Each finger of a small gripper is kept parallel by a crank and by links of the same length. This is the link above the finger.

- Pivot on the palm: a brass journal, 4.94 mm across and 3.4 long, between a collar and a washer.
- Finger end: an M3 screw clamps the link on the end of a bush, 4.94 mm across. The link does not turn there.
- The crank's length is 35 mm between centres, and the link must match it.
- The other finger's link lies in the same plane, with its pivot 10 mm away. The two lie side by side when the gripper shuts.
- Along its length the link carries up to 60 N, either way.
- Two per gripper, 400 a year, with no press tools.

The load is small, so fit and room decide the shape. I cut the link by laser from 3 mm 5052-H32 sheet, which leaves 0.4 mm of end play on the 3.4 mm journal.

With pivots 10 mm apart, ends of R4 leave 2 mm between the two links. Between the ends the bar narrows to 5 mm, blended in with R4. The thinnest metal is beside the pivot hole, 2 × 1.5 × 3 = 9 mm², where 60 N makes under 7 MPa.

A laser-cut hole is too rough to turn on. The pivot hole is reamed to 5 mm in a jig, and the same jig places the 3.1 mm screw hole 35 mm away. A wrong length here would tilt the finger. Tumbling takes off the burrs, and the link is anodised black.

CAD program (build123d, mm):

```python
"""Upper link."""

from build123d import *

SHEET = 3
CRANK = 35
LINK_R = 4
LINK_W = 5
PIVOT_HOLE = 5
BUSH_BORE = 3.1
end_hole = BUSH_BORE

with BuildPart() as p:
    with BuildSketch() as s:
        with Locations((0, 0), (CRANK, 0)):
            Circle(LINK_R)
        Rectangle(CRANK, LINK_W, align=(Align.MIN, Align.CENTER))
        fillet([v for v in s.vertices() if abs(abs(v.Y) - LINK_W / 2) < 1e-3], 4)
    extrude(amount=SHEET)
    Hole(PIVOT_HOLE / 2)
    with Locations((CRANK, 0)):
        Hole(end_hole / 2)

result = p.part
```
